- Lifts a pair of lens carriers together, left and right, as a zoom microscope's cam turns.
- Datum: the middle plane between the carriers and, front to back, the line through both lens axes.
- Upright steel rods, 4 mm thick: one 5.5 mm behind the datum to slide on, one 7.5 mm in front against turning.
- Cam: upright, its surface 13.0 mm behind the datum. A steel follower pin, 2.98 mm thick, runs in its groove with its ball end centred at 13.8 mm.
- Carriers: each has a 2.9 mm pin pointing back, from 6.8 to 11.8 mm. The pins move between 8.5 and 12.9 mm from the middle as the carriers spread. The carriers' discs reach 8.5 mm back, and their guides come to 14.2 mm from the middle.
- Two yokes share the rods, as close as 25.7 mm between middles.
- Each carrier presses with up to 1.5 N.
- 6,000 a year.

Both carriers must rise by the same amount while they move apart. So the yoke has a wing to each side with a level slot, 3 mm high and open at the outer end, where the carrier's pin slides outward. The wings start 8.8 mm back, just behind the carriers' discs, and end 14 mm from the middle, inside their guides.

Play on the rod would tip one lens up and the other down. The guide is therefore 16.5 mm long with a 4.03 mm bore: 0.03 / 16.5 x 12.9 = 0.023 mm at the outermost pin. It reaches 12.5 mm past the yoke's middle. With the second yoke turned over, the two guides face each other and still clear by 0.7 mm.

A fork on the front rod takes the cam's sideways push. The nose that holds the follower ends 0.4 mm short of the cam, so the pin sticks out very little.

Zinc die casting gives this branched shape in one piece; then the bores are reamed and the slots milled.

The part in CadQuery (millimetres):

```python
"""Yoke."""

import math

import cadquery as cq

SIDES = (1, -1)  # right, left

ROD_FIT = 4.03
YOKE_ROD = 5.5
KEY_ROD = -7.5
PIN_D = 3
GUIDE_REACH = 12.5
YOKE_W = 28
YOKE_H = 8
YOKE_Y = (8.8, 11.8)
YOKE_NOSE = 12.6

SLOT_X = 8  # where the rounded inner end of a yoke's slot begins


def handed(points, side):
    return [(side * x, y) for x, y in points]


def plan(inset=0):
    """The outline of the wings and nose, drawn in by inset all round."""
    x, tip = 2.8 - inset, YOKE_W / 2 - inset
    back, front = YOKE_Y[0] + inset, YOKE_Y[1] - inset
    wing = [(x, YOKE_ROD + 1 + inset), (x, back), (tip, back), (tip, front), (x, front), (x, YOKE_NOSE - inset)]
    return wing + handed(wing[::-1], -1)


def yoke_casting():
    tail = [(1.5, YOKE_ROD), (1.5, KEY_ROD + 5), (3.6, KEY_ROD + 1.5), (3.6, KEY_ROD - 2.5)]
    casting = cq.Workplane("XY").polyline(tail + handed(tail[::-1], -1)).close().extrude(1.45, both=True)

    # The draft leaves small radii in the upper inside corners; the lower ones are sharp.
    upper = cq.Workplane("XY").polyline(plan()).close().extrude(YOKE_H / 2, taper=1.5)
    lower = (
        cq.Workplane("XY")
        .polyline(plan())
        .close()
        .workplane(offset=-YOKE_H / 2)
        .polyline(plan(YOKE_H / 2 * math.tan(math.radians(1.5))))
        .close()
        .loft(ruled=True)
    )

    # Round boss, 6.8 across at the middle, with 1 degree of draft each way
    draft = math.tan(math.radians(1))
    boss = (
        cq.Workplane("XZ", origin=(0, YOKE_ROD, 0))
        .polyline([
            (0, -YOKE_H / 2),
            (3.4 - YOKE_H / 2 * draft, -YOKE_H / 2),
            (3.4, 0),
            (3.4 - GUIDE_REACH * draft, GUIDE_REACH),
            (0, GUIDE_REACH),
        ])
        .close()
        .revolve(360, (0, 0), (0, 1))
    )
    return casting.union(upper).union(lower).union(boss)


slots = (
    cq.Workplane("XZ", origin=(0, YOKE_Y[0], 0))
    .pushPoints([(s * (SLOT_X + 5), 0) for s in SIDES])
    .slot2D(10 + PIN_D, PIN_D)
    .extrude(YOKE_Y[0] - YOKE_Y[1])
)

# A slot that opens toward the front, round the rod that keeps a guide from turning.
fork = (
    cq.Workplane("XY")
    .center(0, KEY_ROD - 2)
    .slot2D(5 + ROD_FIT, ROD_FIT, 90)
    .extrude(2, both=True)
)

rod_hole = (
    cq.Workplane("XY", origin=(0, YOKE_ROD, GUIDE_REACH))
    .circle(ROD_FIT / 2)
    .extrude(-(GUIDE_REACH + YOKE_H / 2 + 1))
)

# The reamed pin hole ends in the drill's point.
drill_d = PIN_D - 0.2
pin_hole = (
    cq.Workplane("XY", origin=(0, YOKE_NOSE, 0))
    .polyline([
        (0, 0),
        (PIN_D / 2, 0),
        (PIN_D / 2, -3.7),
        (drill_d / 2, -3.7),
        (0, -3.7 - 0.3 * drill_d),
    ])
    .close()
    .revolve(360, (0, 0), (0, 1))
)

result = yoke_casting().cut(slots).cut(fork).cut(rod_hole).cut(pin_hole)
```
